- Turns air pressure into torque in a quarter-turn actuator, and is also its output shaft.
- Datum: shaft axis and chamber mid-height (z = 0); the vane points to −x.
- Chamber: radius 35, tail pocket radius 10, height 19 mm.
- Two lip seals lie back to back, their heels 6.4 mm apart. Each heel spans x = −34.0 to +7.9 and is 17.9 mm high. The web is 0.8 mm thick and must be backed and not crushed. Its 4.6 mm holes for M2.5 clamp bolts lie at x = −2 and −20.
- Bushes of 6.35 mm bore from z = ±10.3 to ±16.6; thrust washers 9.5 mm across, faces at z = ±9.4.
- Squares 4.8 mm across flats, 6.5 long, their flats along x and y, with tips at z = +29 (return spring) and −32 (valve).
- Air torque 7.35 N·m at 7 bar; the spring opposes with 2.45 to 3.15 N·m. A stop presses 150 N at x = −28, z = 4.6.
- 500,000 strokes; 5,000 pieces a year.

A broad paddle on a slim shaft wastes most of a bar, so at 5,000 a year I mould it in 420 stainless powder. The squares are milled. After hardening to 45 HRC, the journals and thrust faces are ground for the long life.

The seals need full backing, so both faces stay flat. The pockets that even out the section enter from the upper and lower edges instead. They are 3.2 mm wide in a 6.4 mm paddle, which leaves 1.6 mm behind each seal. A 2.4 mm rib stays between two pockets at x = −28, right behind the stop.

Collars 0.8 mm high round the bolt holes carry the clamping force, so the web cannot be crushed. The hub ends at z = ±9.3, which gives 0.1 mm to each washer.

Under steady air, the valve square sees at most 7.35 − 2.45 = 4.9 N·m. That is about 4,900 / (0.208 × 4.8³) = 213 MPa in torsion, low for hardened 420. The 6.3 mm journals run with 0.05 mm of play.

The model, in build123d:

```python
"""Vane. Vane and shaft in one piece."""

import math
from functools import cache
from build123d import *

DRAFT = 1.0  # pockets and bolt collars; the paddle's edges and hub take half
BLEND = 0.5
LEAD_IN = 0.3
CLEARANCE = {2.5: 2.7, 3: 3.4, 4: 4.5}
SHAFT_D = 6.3
SQUARE = 4.8  # drive square, across flats
SQUARE_LENGTH = 6.5
JOINT_HEIGHT = 32.0  # from the lower shaft tip up to the case joint, at the chamber's mid-height (z = 0)
VANE_TOP = 29.0
POCKET_CORNER = 1.0
CHAMBER_R, TAIL_R, CHAMBER_HALF = 35.0, 10.0, 9.5
CHAMBER_CORNER, TAIL_CORNER, CHAMBER_DRAFT = 3.0, 1.5, 1.5
THRUST_T = 0.8
THRUST_SUNK = 0.7
VANE_HALF, VANE_WEB, VANE_CORE_W = 3.2, 2.0, 3.2
VANE_CORES = ((-8.4, 5.0), (-14.6, 5.0), (-24.8, 4.0), (-30.7, 3.0))  # middle and length; a rib stands behind the stop
HUB_PLAY, HUB_D = 0.1, 9.4  # to each thrust washer
VANE_BOLTS = (-2.0, -20.0)
VANE_BOLT_D = 2.5
COLLAR_D, COLLAR_H = 4.6, 0.8  # limits the squeeze of the seal's web
SEAL_DEPTH = 2.2
LIP_FLARE = 20
LIP_PRELOAD = 0.25


def tan(degrees):
    return math.tan(math.radians(degrees))


def facing_down(z):
    return Plane((0, 0, z), x_dir=(1, 0, 0), z_dir=(0, 0, -1))


SIDES = (-1, 1)
LIP_OFFSET = VANE_HALF + SEAL_DEPTH
LIP_TIP = -math.sqrt((CHAMBER_R + LIP_PRELOAD) ** 2 - LIP_OFFSET**2)
LIP_TAIL = math.sqrt((TAIL_R + LIP_PRELOAD) ** 2 - LIP_OFFSET**2)
LIP_HALF = CHAMBER_HALF + LIP_PRELOAD
HEEL_INSET = SEAL_DEPTH * tan(LIP_FLARE)
THRUST_FLOOR = CHAMBER_HALF + THRUST_SUNK
HUB_END = THRUST_FLOOR - THRUST_T - HUB_PLAY
LOW = (Align.CENTER, Align.CENTER, Align.MIN)


def near(shapes, points):
    """Of these vertices or edges, the one nearest to each point."""
    return [shapes.sort_by_distance(Vector(*p))[0] for p in points]


def level(edges, z):
    """The edges that lie flat at this height."""
    return edges.filter_by(lambda e: all(abs(e.position_at(k).Z - z) < 1e-4 for k in (0, 0.3, 1)))


def drafted(outline, start, end, angle=DRAFT, edge=0.0):
    """The outline, lying at height start, extruded to height end and narrowing on the way; its far edge is rounded."""
    way = (0, 0, math.copysign(1, end - start))
    solids = []
    for face in outline.faces():
        with BuildPart() as prism:
            extrude(Pos(0, 0, start) * face, abs(end - start), dir=way)
            draft(prism.faces().filter_by(lambda f: abs(f.normal_at().Z) < 1e-6), Plane((0, 0, start), z_dir=way), angle)
            if edge:
                fillet(level(prism.edges(), end), edge)
        solids += prism.solids()
    return solids


def discs(points, radius):
    with BuildSketch() as sketch:
        with Locations([Location((x, y), math.degrees(math.atan2(-y, -x))) for x, y in points]):
            Circle(radius)
    return sketch.sketch


def turned(*profile, rounds=()):
    """A solid of revolution through points (r, z); rounds: (r, z, radius) of the corners that are rounded."""
    with BuildPart() as solid:
        with BuildSketch(Plane.XZ) as section:
            Polygon(*profile)
            for r, z, radius in rounds:
                fillet(near(section.vertices(), [(r, z)]), radius)
        revolve(axis=Axis.Z)
    return solid.part


def paddle_outline(inset=0.0):
    """The edge of the sealing lip, in the plane of the vane, or a line so far inside it. Its ends follow the chamber's draft."""
    tip, tail, half = LIP_TIP + inset, LIP_TAIL - inset, LIP_HALF - inset
    lean = half * tan(CHAMBER_DRAFT)
    with BuildSketch() as paddle:
        Polygon((tip, 0), (tip + lean, -half), (tail - lean, -half), (tail, 0), (tail - lean, half), (tip + lean, half))
        fillet(near(paddle.vertices(), [(tip, side * half) for side in SIDES]), max(CHAMBER_CORNER + LIP_PRELOAD - inset, POCKET_CORNER))
        fillet(near(paddle.vertices(), [(tail, side * half) for side in SIDES]), max(TAIL_CORNER + 2 * LIP_PRELOAD - inset, BLEND))
    return paddle.sketch


def bolt_points():
    return [(x, 0) for x in VANE_BOLTS]


def vane_cores():
    """The pockets in the paddle's upper edge, between the two seals"""
    with BuildSketch() as cores:
        for x, length in VANE_CORES:
            with Locations((x, 0)):
                RectangleRounded(length, VANE_CORE_W, POCKET_CORNER)
    return drafted(cores.sketch, LIP_HALF, VANE_WEB / 2, DRAFT, LEAD_IN)


@cache
def vane_paddle():
    """The paddle with its hub and bolt collars. It is cored from the edges, so that each seal lies on an unbroken face"""
    with BuildSketch() as land:
        Rectangle(HUB_D + 1, 2 * HUB_END)
    with BuildPart() as hub:
        add(drafted(land.sketch, 0, VANE_HALF, DRAFT / 2))
        Cylinder(HUB_D / 2, 2 * LIP_HALF, rotation=(90, 0, 0), mode=Mode.INTERSECT)
    with BuildPart() as half:
        add(drafted(paddle_outline(HEEL_INSET), 0, VANE_HALF, DRAFT / 2))
        add(hub.part)
        add(drafted(discs(bolt_points(), COLLAR_D / 2), VANE_HALF, VANE_HALF + COLLAR_H))
        with Locations(bolt_points()):
            Hole(CLEARANCE[VANE_BOLT_D] / 2)
    with BuildPart() as paddle:
        for side in SIDES:
            add(half.part, rotation=(side * 90, 0, 0))
        for turn in (0, 180):
            add(vane_cores(), rotation=(turn, 0, 0), mode=Mode.SUBTRACT)
    return paddle.part


def square_end(length):
    """A drive square that stands on z = 0; its corners are the shaft's."""
    r = SHAFT_D / 2
    with BuildPart() as end:
        Box(SQUARE, SQUARE, length, align=LOW)
        chamfer(level(end.edges(), length), LEAD_IN)
        add(turned((0, 0), (r, 0), (r, length - LEAD_IN), (r - LEAD_IN, length), (0, length)), mode=Mode.INTERSECT)
    return end.part


with BuildPart() as vane:
    add(vane_paddle())
    for end, plane in ((VANE_TOP, Plane.XY), (JOINT_HEIGHT, facing_down(0))):
        with Locations(plane.offset(HUB_END - 1)):
            Cylinder(SHAFT_D / 2, end - SQUARE_LENGTH - HUB_END + 1, align=LOW)
        with Locations(plane.offset(end - SQUARE_LENGTH)):
            add(square_end(SQUARE_LENGTH))

result = vane.part
```
